- A quarter bend of air tube in a trombone's F loop, from a valve stub to an upright slide tube.
- Datum: the floor of the lower socket, on its axis. This socket is horizontal, 15.1 mm in bore and 5.5 mm deep.
- Upper socket: vertical axis 47.1 mm along from the datum; 15.1 mm in bore; mouth 38.8 mm and floor 44.3 mm above the lower axis.
- Bore of the valve stub: 14 mm. The slide tube is 15.05 mm in bore above its socket, so the floor there is a step of only 0.025 mm and does not stop a 15 mm tube. The slide's inner leg, 14 mm in bore, ends 1 mm above that floor when it is pushed home.
- The shop already bends this size of tube to centre-line radii of 19.5, 24 and 40 mm for the rest of the loop.
- Load: at worst half of a 50 N sideways knock, 250 mm above the lower axis, if the loop's stays took none of it. Breath pressure 0.15 bar, damp.
- 150 a year.

The sockets and the bore settle the tube: 15 x 0.5 mm, in C260 brass because it has to be bent. What remains open is the radius.

A gentle bend is easier on the tube and on the air. But the rise is 44.3 mm and the top 5.5 mm must be straight to enter its socket, so 40 mm is too much: it would leave 4.3 mm. The next former, 24 mm, leaves 20 mm straight at the top and 23 mm at the bottom. That is ample for holding the tube while it is bent and for truing its ends. The 19.5 mm former would only strain the wall more.

The tube is annealed, bent filled and balled out round, so that the ends enter with 0.1 mm for solder. The knock gives at most 25 x 250 / 80 = 78 MPa. That is near the yield of soft brass, so the bend relies on the stays for its margin.

CAD program (CadQuery, mm):

```python
"""Upper bend."""

from math import cos, radians, sin, sqrt, tan
import cadquery as cq

TUBE, WALL = 15, 0.5  # outside diameter and wall of the loop's tubing: bore 14
LAP = 5.5
TIGHT_R = 19.5
SHOULDER_R = 24
SPAN = 111  # bell axis to neckpipe axis
VALVE_Z = 366
PORTS = (45, 135, 225, 315)
KNUCKLE_START, KNUCKLE_BEND = 12, 45
UPPER_CORNER = 21.5  # from the spindle to the corner of the upper knuckle, which points at the F slide
KNUCKLE_OFFSET = KNUCKLE_START * sin(radians(KNUCKLE_BEND)) + TIGHT_R * (1 - cos(radians(KNUCKLE_BEND)))
VALVE_X = SPAN - KNUCKLE_OFFSET
LOOP_RIGHT = 94.5
LOOP_JOINT = 425.5
F_LEFT = 25
F_SPAN = 2 * TIGHT_R
F_RIGHT = F_LEFT + F_SPAN
F_Y = -sqrt(F_SPAN**2 - (LOOP_RIGHT - F_RIGHT) ** 2)

KNUCKLE_WAY = cq.Vector(cos(radians(PORTS[1])), 0, sin(radians(PORTS[1])))
CORNER = cq.Vector(VALVE_X, 0, VALVE_Z) + KNUCKLE_WAY * UPPER_CORNER
SLANT = cq.Vector(F_LEFT - CORNER.x, F_Y, 0)
UPPER_START = TIGHT_R * tan(KNUCKLE_WAY.getAngle(SLANT) / 2) + LAP
UPPER_RUN = SLANT.Length - UPPER_START
UPPER_RISE = LOOP_JOINT - CORNER.z

path = (
    cq.Workplane("XZ")
    .moveTo(0, 0)
    .lineTo(UPPER_RUN - SHOULDER_R, 0)
    .tangentArcPoint((UPPER_RUN, SHOULDER_R), relative=False)
    .lineTo(UPPER_RUN, UPPER_RISE)
)

result = (
    cq.Workplane("YZ")
    .circle(TUBE / 2)
    .circle(TUBE / 2 - WALL)
    .sweep(path)
)
```
